Under each motor of a spraying drone a green lamp helps the pilot to see the machine in poor light, and it must be seen from the side as well as from below. The lens covers a window of 16 x 26 mm in a flat painted face, centred on it, with free room of 24 x 44 mm round the same centre; three diodes, 5 mm across and 7 mm apart along the window, stand 2 mm out of the face. It has to keep out spray and daily hosing, and 12,000 are needed a year.

Light has to leave sideways, so a flat window won't do. The lens is a cup that hangs 17 mm below the face and glows on all four sides.

It is 22 x 32 mm at the rim, which fits the free room. The 2 mm wall ends in a flat rim that surrounds the window, and it is bonded there all the way round, so no screw or gasket is needed to keep water out. The hollow is 15 mm deep and leaves the diodes 13 mm of air below their tips.

The diodes shine downward, and a clear cup would let their light straight through and stay dark at the sides. So the polycarbonate is a milky, light-diffusing grade, which spreads the light into the walls; it also takes knocks from stones and stubble. It is moulded in a polished tool, parted at the rim. The sides taper by 5°, so that the polished faces leave the mould without scuffing. The corners are rounded by 7 mm and the lower edge by 5 mm, which leaves no sharp edge to chip.

The part in CadQuery (millimetres):

```python
"""Lamp lens. Hangs from z = 0."""

import math
import cadquery as cq

DRAFT = 5
LENS_SIZE = (22, 32, 17)


def lean(height, angle=DRAFT):
    return abs(height) * math.tan(math.radians(angle))


def pad(length, width, depth, corner):
    """A rounded oblong at z = 0, extruded down by the depth; it narrows that way by the draft."""
    inset = lean(depth)
    top = cq.Sketch().rect(length, width).vertices().fillet(corner)
    bottom = (
        cq.Sketch()
        .rect(length - 2 * inset, width - 2 * inset)
        .vertices()
        .fillet(corner - inset)
    )
    return (
        cq.Workplane("XY")
        .placeSketch(top, bottom.moved(cq.Location(cq.Vector(0, 0, -depth))))
        .loft(ruled=True)
    )


length, width, depth = LENS_SIZE
lens = pad(length, width, depth, 7).faces("<Z").edges().fillet(5)
room = pad(length - 4, width - 4, depth - 2, 5).faces("<Z").edges().fillet(3)

result = lens.cut(room)
```
